A pair of these brackets carries the lower end of a patient hoist's lifting actuator on the front of the mast. Under the actuator, the same brackets must park the spreader bar for storage.

Datum is the actuator's lower pin, 10 mm across. The mast's front face is 83 behind it. The mast is 40 wide with 5 mm corner radii, and the brackets stand 35 apart. Thrust runs down the mast, within 11 degrees of its line: 7.65 kN on the pair, and 11.5 kN at proof.

The bar lies across the hoist in a round pad, 47 in diameter. It goes in from below, against the mast, with the pad's top about 170 below the datum. A strap on the mast goes round the parked bar and holds it up. Its 32 mm swivel passes between the brackets. Keep the space above the pin free for the actuator. Make 6,000 a year.

One flat plate can do both jobs, so it is laser-cut from 4 mm S355 with no folds. Each takes half the thrust, 3.8 kN. On the 10 mm pin that is 96 MPa of bearing, and 144 at proof.

The eye stands well out from the mast, so the arm is deep. It is stressed most some 22 mm behind the pin, where it is 42 mm high: 84 N·m on 1,180 mm³ gives 72 MPa. The foot runs some 190 mm along the mast for a long weld. It stands on the tube's rounded corner, so the plate is cut 0.6 mm longer there.

Below the arm the plate narrows, then reaches forward again into a prong. Between prong and mast is a mouth of 48 mm, open downward, so the 47 mm pad slips in. Outer corners are rounded at 5 mm. The two eyes are reamed together after welding, because the pin must pass both.

The part in OpenSCAD (millimetres):

```openscad
/*
Mast bracket. Carries the actuator's foot; the fork below parks the spreader bar.

The origin is on the mast's centre line, 108 behind and 317 below the actuator's pin; x runs forward, y up the mast.
*/

$fn = 96;

MAST_TUBE_W = 50;
THIN_PLATE = 4;
MAST_FACE = MAST_TUBE_W / 2;
FOOT_EYE = [108, 317];
EYE_D = 10;
PAD_D = 47;
FILLET_R = 5;
eps = 0.01;

x = FOOT_EYE[0];
y = FOOT_EYE[1];
root = MAST_FACE - 0.6;         // it stands on the mast's round corner
prong = MAST_FACE + PAD_D + 1;  // the pad passes the prong

corners = [
    [root, 134], [50, 147], [prong + 2, 133], [prong, 101], [85, 101], [103, 139], [60, 180], [60, 254],
    [x + 15, y - 7], [x + 13, y + 13], [x - 8, y + 13], [x - 20, y + 2], [root, y + 7]
];

function unit(v) = v / norm(v);

// Arc of radius r that rounds corner p between its neighbours a and b
function fillet(a, p, b, r) =
    let (
        u = unit(a - p),
        v = unit(b - p),
        half = acos(u * v) / 2,
        centre = p + unit(u + v) * r / sin(half),
        from = p + u * r / tan(half) - centre,
        start = atan2(from[1], from[0]),
        sweep = (cross(u, v) < 0 ? 1 : -1) * (180 - 2 * half),
        steps = ceil(abs(sweep) * $fn / 360)
    )
    [for (i = [0 : steps])
        let (angle = start + sweep * i / steps)
        centre + r * [cos(angle), sin(angle)]];

// The corners on the mast stay sharp
module outline() {
    n = len(corners);
    polygon([
        for (i = [0 : n - 1])
            each corners[i][0] > root
                ? fillet(corners[(i + n - 1) % n], corners[i], corners[(i + 1) % n], FILLET_R)
                : [corners[i]]
    ]);
}

module piece() {
    difference() {
        linear_extrude(height = THIN_PLATE, center = true)
            outline();
        translate([x, y, 0])
            cylinder(d = EYE_D, h = THIN_PLATE + 2 * eps, center = true);
    }
}

piece();
```
